A hen house tray needs a liner that holds up to 10 kg of wet litter and droppings for a week and is then scraped clean. It lies in a wooden frame that measures 766 x 516 mm inside and is 18 mm high, but 30 mm at the front. The frame's two long sides have a slot 1.5 mm wide and 7 mm deep, centred 13 mm above the base, by which the liner is to be held. The tray slides on a plywood floor and is carried away by its frame. Hands and scrapers reach its edges, and 3,000 are made a year.

Wet droppings rule out bare wood and bare steel, so the pan is 0.61 mm galvanised sheet, laser-cut and folded. It measures 765 x 515 mm, 0.5 mm clear of the frame all round.

The long walls rise to the slots and turn outward as 6 mm rims. The rims lie in the 7 mm slots, so the frame lifts the pan without a screw through its bottom, and the raw edges are hidden in the wood. The short walls have no slot to enter. They rise to the full 18 mm and end in a 4 mm inward hem, which gives hands and scraper a rounded edge.

All the main bends have a 1 mm inside radius, so one brake tool makes them. The side and end walls stop 3 mm short of the corners to let the folds pass. These openings have to be sealed after folding.

The model, in CadQuery:

```python
"""Tray pan. Side walls with outward rims, end walls with inward hems."""

import cadquery as cq

THICK = 16
LEG = 40  # width of legs and rafters
PLAY = 1
GAP = 2
WIDTH = 660
GABLE = WIDTH - 2 * THICK
GABLE_SPAN = GABLE - 2 * LEG
TRAY_BAR = 14
TRAY_H = 18
TRAY_L = 766
TRAY_SPAN = GABLE_SPAN - 2 * (GAP + TRAY_BAR)
PAN_L, PAN_W = TRAY_L - PLAY, TRAY_SPAN - PLAY
PAN_T = 0.61
PAN_R = 1
HEM_R = 0.5
HEM = 4
PAN_RELIEF = 3
RIM_W = 6
RIM_Z = 13

low, top = PAN_T / 2, TRAY_H - HEM_R - PAN_T
outer_r = PAN_R + PAN_T  # outside of the bends

sides = (
    cq.Workplane("YZ")
    .hLineTo(PAN_W / 2 - outer_r)
    .tangentArcPoint((outer_r, outer_r))
    .vLineTo(RIM_Z - low - PAN_R)
    .tangentArcPoint((PAN_R, PAN_R))
    .hLineTo(PAN_W / 2 + RIM_W)
    .vLine(PAN_T)
    .hLineTo(PAN_W / 2 + PAN_R)
    .tangentArcPoint((-outer_r, -outer_r))
    .vLineTo(outer_r)
    .tangentArcPoint((-PAN_R, -PAN_R))
    .hLineTo(0)
    .close()
    .extrude(PAN_L / 2 - PAN_RELIEF, both=True)
    .mirror("XZ", union=True)
)

ends = (
    cq.Workplane("XZ")
    .hLineTo(PAN_L / 2 - outer_r)
    .tangentArcPoint((outer_r, outer_r))
    .vLineTo(top)
    .tangentArcPoint((-2 * (HEM_R + PAN_T), 0))
    .vLine(-HEM)
    .hLine(PAN_T)
    .vLine(HEM)
    .tangentArcPoint((2 * HEM_R, 0))
    .vLineTo(outer_r)
    .tangentArcPoint((-PAN_R, -PAN_R))
    .hLineTo(0)
    .close()
    .extrude(PAN_W / 2 - PAN_RELIEF, both=True)
    .mirror("YZ", union=True)
)

result = sides.union(ends)
```
